An upright cable duct, 50 mm wide and made of 2 mm steel, stands behind a machine's beam, and its open top needs a shelf that reaches forward over the beam. On this side of the machine the cable chain is held elsewhere. The shelf keeps a second place ready for it: a chain 50 wide, hung from below by two M4 screws on the duct's middle line, 37 and 63 in front of the duct's face. The chain would leave to one side, so that side must stay open. A fitter may lean on the front end with 100 N. It is joined to the duct for good and painted with it. One a machine, 60 a year.

The fitter's hand is the worst load: 100 N, 82 mm from the duct, makes 8.2 N m. A flat strip 50 x 2 would see about 250 MPa, well over the 140 that I count on for DC01. So I fold one long edge down by 16 mm. The second moment rises from 33 to about 1,900 mm⁴, and the stress falls below 70 MPa, even with the sideways bending that an angle section brings.

The lip stands on the side away from the chain's run, which leaves the other side open. The length of 82 covers the chain's width, from 25 to 75, with 7 to spare.

It is one laser-cut blank with one bend, inside radius 2, and two 4.5 mm holes. DC01 is the natural choice, as it folds easily and welds to the steel duct without a change of wire or paint.

CAD program (OpenSCAD, mm):

```openscad
/*
Chain shelf far.

x runs sideways from the duct's middle line, y up, and z forward from the duct's face; the chain would leave toward -x.
Heights count from the level of the ball screw that runs along the beam, 221 below the shelf's top.
*/

$fn = 96;
eps = 0.01;

BEAM_T = 20;
TRAY_FLOOR = 60.5;
CHAIN_T = 35;
CHAIN_Z = 30;
CHAIN_PITCH = 27.5;
CHAIN_BEND = 7;
CHAIN_SPAN = CHAIN_PITCH / tan(90 / CHAIN_BEND);
CHAIN_PAD = 1.5;
CHAIN_SCREW = [35, 13];
CHAIN_SEAT = CHAIN_T / 2 + CHAIN_PAD;
DUCT_HALF = 25;
DUCT_T = 2;
CHAIN_HEIGHT = CHAIN_SPAN + 2 * CHAIN_SEAT;
DUCT_Y = [67, TRAY_FLOOR + CHAIN_HEIGHT + DUCT_T];
SHELF_REACH = 82;
SHELF_LIP = 16;
CLEAR_M4 = 4.5;

function both(a, about = 0) = [about - a, about + a];

// Points on a quarter circle, from angle a through turn.
function quarter(centre, r, a, turn) =
    let (n = $fn / 4)
    [for (i = [0 : n]) centre + r * [cos(a + turn * i / n), sin(a + turn * i / n)]];

CHAIN_SCREW_Z = both(CHAIN_SCREW[1], CHAIN_Z);

// The section of sheet DUCT_T thick, folded down into the lip, with an inside radius of DUCT_T.
module shelf_section() {
    top = DUCT_Y[1];
    bend = [DUCT_HALF - 2 * DUCT_T, top - 2 * DUCT_T];
    polygon(concat(
        [[-DUCT_HALF, top]],
        quarter(bend, 2 * DUCT_T, 90, -90),
        [[DUCT_HALF, top - SHELF_LIP], [DUCT_HALF - DUCT_T, top - SHELF_LIP]],
        quarter(bend, DUCT_T, 0, 90),
        [[-DUCT_HALF, top - DUCT_T]]
    ));
}

difference() {
    linear_extrude(SHELF_REACH) shelf_section();

    // Clearance holes for the chain's screws
    for (z = CHAIN_SCREW_Z)
        translate([0, DUCT_Y[1] + eps, z + BEAM_T])
            rotate([90, 0, 0])
                cylinder(d = CLEAR_M4, h = DUCT_T + 2 * eps);
}
```
